This piece holds the camera of a palm-sized drone and lets the pilot tilt it by hand from 10 to 30 degrees above level. Taking the pivot axis as datum and x along the lens, the camera has a 10 mm lens head from x = 7 to 12.4, centred 1.3 mm up, a 7 mm neck behind it from x = 5.8, a 10.8 x 8.6 mm holder behind that, and two boards 13.9 mm wide that reach back to x = −5.6 and up to 10 mm; a 1.9 mm antenna cable rises from them at x = −3.8, 3.4 mm right of centre. The piece swings between two cheeks 17.5 mm apart, on 1.4 mm self-tapping screws 3 mm long with 2 mm shoulders, and must find its end stops on cheek pads 2 mm behind the pivot; a crash loads the camera with 2.7 N, and 50,000 pieces a year are needed.

A snap fit saves screws on a 3 g camera, and PP bends far enough for one, so the hood is a PP moulding with a 0.8 mm shell, pulled along the lens axis. The top windows lie across that pull and need a slide from above; the vents, pilot holes and stop ribs need one from each side.

A collar of 11.5 mm takes the lens head in a bore 0.08 mm under its size. Two fingers in the collar, 3 mm wide and freed by slots, carry 0.3 mm barbs that catch behind the head. The flank that catches slopes at 45 degrees, so a thumb pushes the camera out again. In a nose hit the holder bears on the collar's rear face, and the barbs carry nothing.

Bosses at the pivots are 3.2 mm deep with 1.15 mm pilot holes, enough for the 3 mm screws. They run forward as drafted ribs. A rib on each side stands 0.75 mm proud of the cheek's inner face, behind its pad; its two flanks meet the pad at 10 and 30 degrees. The antenna leaves by the right-hand window in the top.

The model, in CadQuery:

```python
"""Camera hood."""

import math
import cadquery as cq

PILOT = 1.15
DRAFT = 0.7
SHELL = 0.8
SPINE_RIB = 1.4
SPINE_RIB_H = 0.3
CHEEK_Y = 8.75
CHEEK_PAD_X = 9
CHEEK_DRAFT = 1
PIVOT_X = 11
TILT = 10
TILT_RANGE = 20
HOOD = [  # x, crown, then (y, z) of the top's edge and the shoulder, and y at the lower edge
    (-8.6, 12.2, (7.1, 11.3), (8.1, 9.9), 8.6), (-4.0, 11.9, (7.0, 11.0), (8.0, 9.6), 8.5), (0.5, 11.4, (6.8, 10.4), (7.9, 9.0), 8.35),
    (5.0, 10.4, (6.3, 9.4), (7.5, 8.0), 7.9), (8.5, 9.2, (5.6, 8.4), (6.9, 7.0), 7.2), (10.6, 7.7, (4.7, 7.1), (6.0, 5.8), 6.3)]
HOOD_FRONT, HOOD_LOW = HOOD[-1][0], -5.4
HOOD_SIDE = [(HOOD_FRONT + 0.6, HOOD_LOW), (HOOD_FRONT - 1.4, HOOD_LOW), (2, -4.6), (-1.8, -3.6), (-5.1, -1.9), (-4.9, 5.2), (-6.6, 9.5), (-8.4, 11.5), (-8.4, 13), (HOOD_FRONT + 0.6, 13)]
HOOD_NOTCH = [(-6.8, 0), (-8.4, 2.6), (-9, 2.6), (-9, 0)]
HOOD_WINDOW = [(-1.3, 1.5), (-1.5, 5.0), (-2.6, 6.7), (-5.6, 6.7), (-6.4, 3.6), (-5.5, 1.5)]
HOOD_EYE = [(4.2, 2.8), (3.1, 4.4), (1.2, 6.0), (0.7, 5.4), (2.0, 3.4), (2.9, 2.6)]
HOOD_BROW = [(7.4, 3.2), (4.3, 3.9), (1.3, 6.5), (-0.4, 6.2), (0.9, 2.7), (3.0, 1.8)]
BROW_DEPTH = 0.25
HOOD_VENT = [(0.6, 7.6), (3.4, 6.9), (6.3, 4.3), (3.6, 4.6)]
HOOD_SCOOP, HOOD_EDGE_R = [(-0.8, 8.0), (4.2, 7.4), (8.2, 4.0), (2.8, 3.7)], 0.6  # the hollow that each vent lies in
LENS_Z, LENS_D, LENS_FRONT, COLLAR_D, COLLAR_BACK, LENS_GRIP = 1.3, 10, 12.4, 11.5, 5.8, 0.08
NECK_L = 1.2
BARB_W = 3
BARB_H = 0.3
FINGER_GAP = 0.9
HOOD_BOSS_D, HOOD_BOSS_IN, STOP_REACH, STOP_BACK, STOP_H = 3, 5.55, 3.2, 3.7, 0.75


def mirrored(half):
    """A whole outline from its left half, which starts and ends on the centre line."""
    return half + [(x, -y) for x, y in half[-2:0:-1]]


def outline(points, radius):
    """A sketch through points, with rounded corners."""
    return cq.Sketch().polygon([*points, points[0]]).vertices().fillet(radius)


def evened(rows, count):
    """Rows (x, sizes...) at even steps of x, on curves through the given rows that never overshoot them."""
    rates = [[(v - u) / (b[0] - a[0]) for u, v in zip(a, b)] for a, b in zip(rows, rows[1:])]
    slopes = [rates[0], *([2 * p * q / (p + q) if p * q > 0 else 0 for p, q in zip(a, b)] for a, b in zip(rates, rates[1:])), rates[-1]]
    out = []
    for i in range(count):
        x = rows[0][0] + (rows[-1][0] - rows[0][0]) * i / (count - 1)
        k = min(sum(row[0] <= x for row in rows[1:]), len(rows) - 2)
        h = rows[k + 1][0] - rows[k][0]
        t = (x - rows[k][0]) / h
        out.append([(1 + 2 * t) * (1 - t) ** 2 * a + t * (1 - t) ** 2 * h * p + t * t * (3 - 2 * t) * b + t * t * (t - 1) * h * q
                    for a, b, p, q in zip(rows[k], rows[k + 1], slopes[k], slopes[k + 1])])
    return out


def inset(sections, wall):
    """Half sections, each a list of points from the crown outward, moved in by a wall's thickness."""
    out = []
    for i, points in enumerate(sections):
        before, after = sections[max(i - 1, 0)], sections[min(i + 1, len(sections) - 1)]
        row = []
        for j, p in enumerate(points):
            a = (p - points[j - 1]).normalized() if j else cq.Vector(0, 1, 0)
            b = (points[j + 1] - p).normalized() if 0 < j < len(points) - 1 else a
            along = (a + b).normalized()
            inward = cq.Vector(0, along.z, -along.y)
            slope = (after[j] - before[j]).dot(inward) / (after[j].x - before[j].x)
            row.append(p + inward * (wall * math.hypot(1, slope) / along.dot(a)))
        out.append(row)
    return out


def shell_body(sections, creases, floor):
    """A symmetric solid lofted along x through half sections, with creases at the points named and a flat floor."""
    wires = []
    for half in sections:
        other = [cq.Vector(p.x, -p.y, p.z) for p in half]
        runs = [side[a:b + 1] for side in (half, other) for a, b in zip(creases, [*creases[1:], len(half) - 1])]
        feet = [cq.Vector(p.x, p.y, floor) for p in (half[-1], other[-1])]
        crown = other[creases[0]:0:-1] + half[:creases[0] + 1]
        edges = [cq.Edge.makeSpline(run) for run in (crown, *runs)]
        edges += [cq.Edge.makeLine(a, b) for a, b in ((half[-1], feet[0]), feet, (feet[1], other[-1]))]
        wires.append(cq.Wire.assembleEdges(edges))
    return cq.Solid.makeLoft(wires)


def hood_body(wall):
    """The hood's outer body (wall 0), or the room a wall inside it; both run on past the rear and lower edges."""
    sections = []
    for x, crown, ey, ez, sy, sz, low in evened([(x, crown, *edge, *shoulder, low) for x, crown, edge, shoulder, low in HOOD], 9):
        sections.append([cq.Vector(x, y, z) for y, z in ((0, crown), (SPINE_RIB, crown - SPINE_RIB_H), ((SPINE_RIB + ey) / 2, (crown - SPINE_RIB_H + ez) / 2 + 0.1),
                                                         (ey, ez), ((ey + sy) / 2 + 0.15, (ez + sz) / 2 + 0.12), (sy, sz), (low, HOOD_LOW - 1))])
    body = cq.Workplane(obj=shell_body(inset(sections, wall), [1, 3, 5], HOOD_LOW - 2 - wall))
    if wall:
        return body.intersect(cq.Workplane("YZ", origin=(HOOD_FRONT - wall, 0, 0)).rect(40, 40).extrude(-30))
    return body.faces(">X").edges().fillet(HOOD_EDGE_R)


def hood_top_windows(under):
    """The two windows, and the eye slits in their scoops."""
    windows = cq.Workplane("XY", origin=(0, 0, 8.1)).placeSketch(outline(HOOD_BROW, 0.1)).extrude(6).cut(under)
    for points, radius in ((HOOD_WINDOW, 0.6), (HOOD_EYE, 0.2)):
        windows = windows.union(cq.Workplane("XY", origin=(0, 0, 8.2)).placeSketch(outline(points, radius)).extrude(6))
    return windows.mirror("XZ", union=True)


def leaf(points):
    """A leaf-shaped prism from just inside one side of the hood outward."""
    rear, top, front, low = points
    return (cq.Workplane("XZ", origin=(0, 5.9, 0))
            .moveTo(*rear).threePointArc(top, front).threePointArc(low, rear).close()
            .extrude(-4))


def hood_vents(under):
    """The vent in each side, and its scoop."""
    return leaf(HOOD_SCOOP).cut(under).union(leaf(HOOD_VENT)).mirror("XZ", union=True)


def stop_rib():
    """The rib on each side that rocks behind the cheek's pad: its upper flank lies on the pad when the camera is lowest, its lower flank when highest."""
    swing = math.radians(TILT_RANGE / 2)
    flank = [(-(PIVOT_X - CHEEK_PAD_X) / math.cos(swing) - z * math.tan(swing), z) for z in (1.2, STOP_REACH)]
    half = [*flank, (-STOP_BACK, STOP_REACH)]
    return (cq.Workplane("XZ")
            .polyline(half + [(x, -z) for x, z in half[::-1]]).close()
            .extrude(CHEEK_Y + STOP_H, both=True)
            .rotate((0, 0, 0), (0, -1, 0), CHEEK_DRAFT - TILT - TILT_RANGE / 2))


def lens_bore():
    """Tight on the lens head's rear edge, and drafted from there."""
    r, edge = (LENS_D - LENS_GRIP) / 2, COLLAR_BACK + NECK_L
    return (cq.Workplane("XY", origin=(0, 0, LENS_Z))
            .polyline([(0, 0), (LENS_FRONT, 0), (LENS_FRONT, r + (LENS_FRONT - edge) * math.tan(math.radians(DRAFT))), (edge, r), (0, r)]).close()
            .revolve(360, (0, 0, 0), (1, 0, 0)))


def lens_barbs():
    """One above and one below the collar's mouth: a long ramp lets the lens in, and one of 45 degrees lets a thumb push it out again."""
    r = (LENS_D - LENS_GRIP) / 2
    return (cq.Workplane("XY", origin=(0, 0, LENS_Z))
            .polyline([(COLLAR_BACK, r + 0.3), (COLLAR_BACK, r + 0.05), (COLLAR_BACK + NECK_L - BARB_H - 0.2, r - BARB_H), (COLLAR_BACK + NECK_L - BARB_H, r - BARB_H),
                       (COLLAR_BACK + NECK_L, r), (COLLAR_BACK + NECK_L, r + 0.3)]).close()
            .revolve(360, (0, 0, 0), (1, 0, 0))
            .intersect(cq.Workplane("XY", origin=(0, 0, LENS_Z)).box(4 * HOOD_FRONT, BARB_W, 2 * COLLAR_D)))


def finger_slots():
    """Two cuts through the collar, as far as the front wall, free the fingers."""
    x = (BARB_W + FINGER_GAP) / 2
    return (cq.Workplane("YZ", origin=(COLLAR_BACK - 0.5, 0, LENS_Z))
            .pushPoints([(-x, 0), (x, 0)])
            .rect(FINGER_GAP + 0.06, COLLAR_D + 0.2)
            .extrude(HOOD_FRONT - SHELL - COLLAR_BACK + 0.5, taper=2 * DRAFT))


def pivot_bosses():
    """Each pivot's boss runs forward as a drafted rib."""
    r, top = HOOD_BOSS_D / 2, HOOD_BOSS_IN + 4
    plan = (cq.Workplane("XY")
            .polyline([(-2, HOOD_BOSS_IN + 2 * 0.2 / HOOD_FRONT), (HOOD_FRONT, HOOD_BOSS_IN - 0.2), (HOOD_FRONT, top), (-2, top)]).close()
            .extrude(5, both=True))
    return (cq.Workplane("XZ")
            .moveTo(0, r).threePointArc((-r, 0), (0, -r))
            .lineTo(HOOD_FRONT, -r - 0.2).lineTo(HOOD_FRONT, r + 0.2).close()
            .extrude(-top - 1)
            .intersect(plan)
            .mirror("XZ", union=True))


def make_hood():
    under = hood_body(BROW_DEPTH)
    collar = cq.Solid.makeCone(COLLAR_D / 2, COLLAR_D / 2 + 0.1, 5, cq.Vector(COLLAR_BACK, 0, LENS_Z), cq.Vector(1, 0, 0))
    hollow = hood_body(SHELL).cut(cq.Workplane(obj=collar)).cut(pivot_bosses())
    return (hood_body(0)
            .union(cq.Workplane("XZ").circle(HOOD_BOSS_D / 2).extrude(CHEEK_Y, both=True))
            .union(stop_rib())
            .cut(hollow)
            .intersect(cq.Workplane("XZ").placeSketch(outline(HOOD_SIDE, 0.4)).extrude(12, both=True))
            .cut(cq.Workplane("XY").polyline(mirrored(HOOD_NOTCH)).close().extrude(15))
            .cut(hood_top_windows(under))
            .cut(hood_vents(under))
            .cut(lens_bore())
            .cut(cq.Workplane("XZ").circle(PILOT / 2).extrude(10, both=True))
            .union(lens_barbs())
            .cut(finger_slots()))


result = make_hood()
```
